- Housing at each pivot of a light gimbal. The same piece must hold either two ball bearings or the head of a fixed shaft.
- Datum: the pivot's axis. The mounting face lies 42 mm below it, in a bracket with a flat floor 87 mm wide.
- Mounting: two M8 screws 64 mm apart and two 4 mm dowels 44 mm apart, on a line square to the axis.
- Bearings: 30 mm outside, 9 mm wide, as far apart as the length allows. Shaft head: 29.98 mm in diameter, 17.8 mm long.
- Both must have a positive stop along the axis and no play in the bore.
- Length along the axis: 30 mm at most.
- Load: 230 N across each bearing.
- Propellers turn the gimbal, so mass counts. 80 a year.

One housing for bearings and shaft heads means a 30 mm H7 bore that can be closed. A 1.6 mm slit runs from the top into the bore, and an M6 screw across it takes up the play.

The block is 28 mm long. Two grooves for retaining rings, 31.4 mm in diameter and 8.9 mm apart, give each bearing a stop on the side that faces the other. The shaft's head stops on one of the same rings.

Milled aluminium suits 80 a year and a bore that must lie true to its foot. The foot is 84 mm wide and 12 mm thick; the neck is 44 mm wide, which leaves 7 mm beside the bore. Reamed 4 mm dowel holes fix the axis, and the 9 mm screw holes only clamp.

A pocket of 34 x 20 mm, 22 mm deep, enters from below and removes about 39 g. It leaves 4.3 mm under the grooves.

The model, in FreeCAD:

```python
"""Pivot block. The bore lies along y; an M6 screw across the slit takes up the play of two bearings or a stub's head (1.5 N m), which stop on retaining rings."""

import FreeCAD as App
import Part
from FreeCAD import Vector

SIDES = (1, -1)
CLEAR = {2.5: 3.0, 3: 3.4, 4: 4.5, 5: 5.5, 6: 6.6, 8: 9.0}  # clearance holes
LEAD_IN = 0.5
BLOCK_W, BLOCK_L, BLOCK_H, BLOCK_FOOT, BLOCK_NECK, BLOCK_AXIS, BLOCK_BOLTS = 84, 28, 70, 12, 44, 42, 64
BLOCK_SLIT, CLAMP_Z = 1.6, 21.5
CLAMP_COUNTERBORE, CLAMP_SUNK = 10.5, 6.5
POCKET_L, POCKET_W, POCKET_DEPTH, POCKET_R = 34, 20, 22, 5  # takes weight from under the axis
DOWEL_D = 4
DOWEL_SUNK = 7
DOWELS = 44
DOWEL_DRILL = 3.8
DOWEL_DRILLED = 8.5
BEARING_D = 30
BEARING_W = 9
RING_GROOVE_D, RING_GROOVE_W, RING_T = 31.4, 1.3, 1.2  # DIN 472 for a bore of 30
RING_GROOVES = BLOCK_L - 2 * (BEARING_W + RING_T) + RING_GROOVE_W  # from middle to middle
DOWEL_HOLES = [(s * DOWELS / 2, 0) for s in SIDES]

X, Y, Z = Vector(1, 0, 0), Vector(0, 1, 0), Vector(0, 0, 1)

foot = Part.makeBox(BLOCK_W, BLOCK_L, BLOCK_FOOT, Vector(-BLOCK_W / 2, -BLOCK_L / 2, -BLOCK_AXIS))
neck = Part.makeBox(BLOCK_NECK, BLOCK_L, BLOCK_H, Vector(-BLOCK_NECK / 2, -BLOCK_L / 2, -BLOCK_AXIS))
bore = Part.makeCylinder(BEARING_D / 2, BLOCK_L, Vector(0, -BLOCK_L / 2, 0), Y)  # H7 seat of a 6200 bearing
block = foot.fuse(neck).cut(bore).removeSplitter()
block = block.makeChamfer(LEAD_IN, [e for e in block.Edges if isinstance(e.Curve, Part.Circle)])

for s in SIDES:
    start = Vector(0, s * RING_GROOVES / 2 - RING_GROOVE_W / 2, 0)
    block = block.cut(Part.makeCylinder(RING_GROOVE_D / 2, RING_GROOVE_W, start, Y))

block = block.cut(Part.makeBox(BLOCK_SLIT, BLOCK_L, BLOCK_H, Vector(-BLOCK_SLIT / 2, -BLOCK_L / 2, 0)))

pocket = Part.makeBox(POCKET_L, POCKET_W, POCKET_DEPTH, Vector(-POCKET_L / 2, -POCKET_W / 2, -BLOCK_AXIS))
pocket = pocket.makeFillet(POCKET_R, [e for e in pocket.Edges if e.BoundBox.ZLength > POCKET_DEPTH / 2])
block = block.cut(pocket)

for x, y in DOWEL_HOLES:
    base = Vector(x, y, -BLOCK_AXIS)
    block = block.cut(Part.makeCylinder(DOWEL_D / 2, DOWEL_SUNK, base, Z))  # H7, for ISO 2338 m6 dowels
    block = block.cut(Part.makeCylinder(DOWEL_DRILL / 2, DOWEL_DRILLED, base, Z))

for s in SIDES:
    block = block.cut(Part.makeCylinder(CLEAR[8] / 2, BLOCK_FOOT, Vector(s * BLOCK_BOLTS / 2, 0, -BLOCK_AXIS), Z))

clamp = Vector(BLOCK_NECK / 2, 0, CLAMP_Z)
block = block.cut(Part.makeCylinder(CLAMP_COUNTERBORE / 2, CLAMP_SUNK, clamp, -X))
block = block.cut(Part.makeCylinder(CLEAR[6] / 2, BLOCK_NECK / 2, clamp, -X))
block = block.cut(Part.makeCylinder(6 / 2, BLOCK_NECK, clamp, -X))

result = block.removeSplitter()
Part.show(result)
```
